- 120 a year, one to each 10 kV earthing switch.
- Turns the switch's shaft through 90° when the operator moves a handle.
- Shaft: 25.4 mm bright steel bar, which ends at the crank's outer face. A hardened pin, 8 mm in diameter and 60 mm long, crosses it 9.5 mm from that end and drives the crank. The pin lies square to the crank's arm.
- Rod: pivots on a 10 mm shoulder screw with 9 mm of M8 thread, 65 mm from the shaft's axis, on the outer face. The crank swings from 45° on one side of square to the rod to 45° on the other.
- Load: 250 N on a 290 mm handle puts 72.5 N m into the shaft.
- Room: a collar on the shaft begins 35 mm in from its end.
- Has to come off the shaft for service. Ventilated cabinet, sometimes damp.

The cross pin sets the crank's thickness, and the bending load doesn't. I laser cut it from 19.05 mm S235 plate, which leaves 5.5 mm of steel on each side of the 8 mm pin. In 9.53 mm plate less than 1 mm would remain.

The hub is 62 mm across, so the 60 mm pin lies wholly inside it and bears on about 17 mm of steel at each end. The bore is finished to 25.48 mm to slide onto the shaft, and the pin's hole is reamed for a press fit.

At the ends of the swing the rod's lever is 65 × sin 45° = 46 mm, so it pulls with up to 72,500 / 46 = 1580 N. The arm is 30 mm wide. Where it leaves the hub it bends in its own plane with 1115 × 38 / 2857 = 15 MPa.

The M8 hole is tapped right through, which is more than the screw's 9 mm needs. Zinc plating protects the crank.

The part in OpenSCAD (millimetres):

```openscad
// Earth crank.

$fn = 96;

PLATE_19 = 19.05;
// the bore is RUN_FIT larger than the shaft, and the cross pin's hole PRESS_FIT smaller than the pin
RUN_FIT = 0.08;
PRESS_FIT = 0.02;
SHAFT_D = 25.4;
PINNED_HUB_D = 62;
CROSS_PIN = [8, 60];
HUB_BORE = SHAFT_D + RUN_FIT;  // bored, as the shafts stay bright bar
EARTH_CRANK_W = 30;
DRIVE_R = 65;
eps = 0.1;

module slot(start, end, w) {
    hull()
        for (p = [start, end])
            translate(p) circle(d = w);
}

module cross_hole(z, length) {
    translate([0, 0, z])
        rotate([90, 0, 0])
            cylinder(d = CROSS_PIN[0] - PRESS_FIT, h = length, center = true);
}

// An arm along X with a hub round the shaft.
module shaft_arm(hub, reach, w, thick, pin_d) {
    linear_extrude(thick)
        difference() {
            union() {
                circle(d = hub);
                slot([0, 0], [reach, 0], w);
            }
            circle(d = HUB_BORE);
            translate([reach, 0]) circle(d = pin_d);
        }
}

difference() {
    shaft_arm(PINNED_HUB_D, DRIVE_R, EARTH_CRANK_W, PLATE_19, 8);
    cross_hole(PLATE_19 / 2, PINNED_HUB_D + 2 * eps);
}
```
